Two identical rails a year form the inner side walls of a combat robot and carry the inner axle bearings. Datum: centre of the outer face, x along to the robot's rear, y across the height.

End walls stand 247.6 apart, lid and floor 53.9 apart. A side plate lies on the outer face; controllers stand 13.2 inside it.

- Bushes at (±92, 0): body 18, flange 24 x 3, facing out to a sprocket and 0.5 proud.
- 4 mm dowels: (-80, 22.5), (80, -22.5), 10.5 deep.
- Partitions 4.8 thick at x = -43.7 and 4.7, with tenons 14 high and 6 long.
- M4 cover screws in both long edges: six at 44.5 pitch from x = -104.9, 9.5 deep.
- M5 wall screws, 10 deep: y = ±16 in front, ±9 behind.

Each bush takes up to 480 N, each rail 500 N endwise in a ram. The robot is at its weight limit; save what you can.

Screws enter this piece from all four edges, so it is routed from 12.7 mm polycarbonate, thick enough for M5 threads at mid-thickness.

The bush bores are 17.96 mm for a light press on 18. The flange seats, 24.5 across and 2.5 deep, take the thrust from the sprocket and stop the bush working inward. Dowel holes are cut from the same face in the same setting, so they stay true to the bores.

The partitions' slots are 5.3 x 24 mm and go right through. Their extra height is harmless, because lid and floor set the partitions' height.

Weight comes off in three pockets, 24 mm high and 9 deep, placed between slots and bearings. They save about 31 g a rail and leave a 3.7 mm skin. The weakest sections still have over 370 mm², so a 500 N ram gives under 1.5 MPa.

The part in CadQuery (millimetres):

```python
"""Rail. Drawn with its inner face on z = 0; the outer face, the brief's datum, is z = THICK."""

import cadquery as cq

THICK = 12.7
THIN = 4.8
PITCH = {3: 0.5, 4: 0.7, 5: 0.8, 6: 1.0}
LEAD_IN = 0.5
WHEELBASE = 184
AXLE_X = WHEELBASE / 2
BOX_L = 273
SIDE_H = 63.5
BOX_H = SIDE_H - 2 * THIN
WALL_X = BOX_L / 2 - THICK  # inner face of an end wall
WALL_SCREW_Z = {-1: 16, 1: 9}  # front and rear
WALL_SCREW_SEAT = 6
COVER_SEAT = 2.5
DOWELS = [(i * 80, -i * 22.5) for i in (-1, 1)]
DOWEL_D = 4
DOWEL_IN_RAIL = 10.5
RAIL_POCKETS, POCKET_W, POCKET_DEPTH, POCKET_R = [(-76, -50), (-37, -2), (11, 76)], 24, 9, 7
LID_X = THICK / 2  # lid and floor cover the rear wall and end behind the front wall
LID_SCREW_PITCH = 44.5
LID_SCREW_X = [LID_X + (i - 2.5) * LID_SCREW_PITCH for i in range(6)]
PARTITION_X = (-43.7, 4.7)
MORTISE_L = 24
MORTISE_W = 5.3
BUSH_D = 18
FLANGE_T = 3
BUSH_SEAT_D, FLANGE_SEAT_D, FLANGE_PROUD = BUSH_D - 0.04, 24.5, 0.5


def thread_depths(d, engaged):
    """How deep a blind hole is tapped and drilled for a screw that enters so far."""
    return round(engaged + 1.6 * PITCH[d], 1), round(engaged + 3.4 * PITCH[d], 1)


def blind_thread(entry, d, engaged):
    tapped, drilled = thread_depths(d, engaged)
    thread = entry.circle(d / 2).extrude(-tapped)
    return thread.union(entry.circle((d - PITCH[d]) / 2).extrude(-drilled, combine=False))


def entering(at, outward):
    return cq.Workplane(cq.Plane(origin=at, normal=outward))


RAIL_THREADS = [((x, j * BOX_H / 2, THICK / 2), (0, j, 0), 4, 12 - COVER_SEAT) for j in (-1, 1) for x in LID_SCREW_X]
RAIL_THREADS += [((end * WALL_X, j * WALL_SCREW_Z[end], THICK / 2), (end, 0, 0), 5, 16 - WALL_SCREW_SEAT) for end in (-1, 1) for j in (-1, 1)]


def edge_threads(plate, holes):
    for at, outward, d, engaged in holes:
        plate = plate.cut(blind_thread(entering(at, outward), d, engaged))
    return plate


def bush_seats(plate, face):
    """Press seats for both flanged bushes of a plate. The sunk flanges face the sprockets, so that no bush can work out."""
    axles = [(-AXLE_X, 0), (AXLE_X, 0)]
    return (
        plate.copyWorkplane(cq.Workplane("XY", origin=(0, 0, face)))
        .pushPoints(axles)
        .hole(FLANGE_SEAT_D, FLANGE_T - FLANGE_PROUD)
        .copyWorkplane(cq.Workplane("XY", origin=(0, 0, face - FLANGE_T + FLANGE_PROUD)))
        .pushPoints(axles)
        .cskHole(BUSH_SEAT_D, BUSH_SEAT_D + 2 * LEAD_IN, 90)
    )


rail = cq.Workplane("XY").box(2 * WALL_X, BOX_H, THICK, centered=(True, True, False))
rail = bush_seats(rail, THICK)
rail = (
    rail.copyWorkplane(cq.Workplane("XY", origin=(0, 0, THICK)))
    .pushPoints(DOWELS)
    .hole(DOWEL_D, DOWEL_IN_RAIL)
    .pushPoints([(x, 0) for x in PARTITION_X])
    .slot2D(MORTISE_L, MORTISE_W, 90)
    .cutThruAll()
)
for start, end in RAIL_POCKETS:
    pocket = (
        cq.Workplane("XY")
        .box(end - start, POCKET_W, POCKET_DEPTH, centered=(True, True, False))
        .edges("|Z")
        .fillet(POCKET_R)
        .translate(((start + end) / 2, 0, THICK - POCKET_DEPTH))
    )
    rail = rail.cut(pocket)
rail = edge_threads(rail, RAIL_THREADS)

result = rail
```
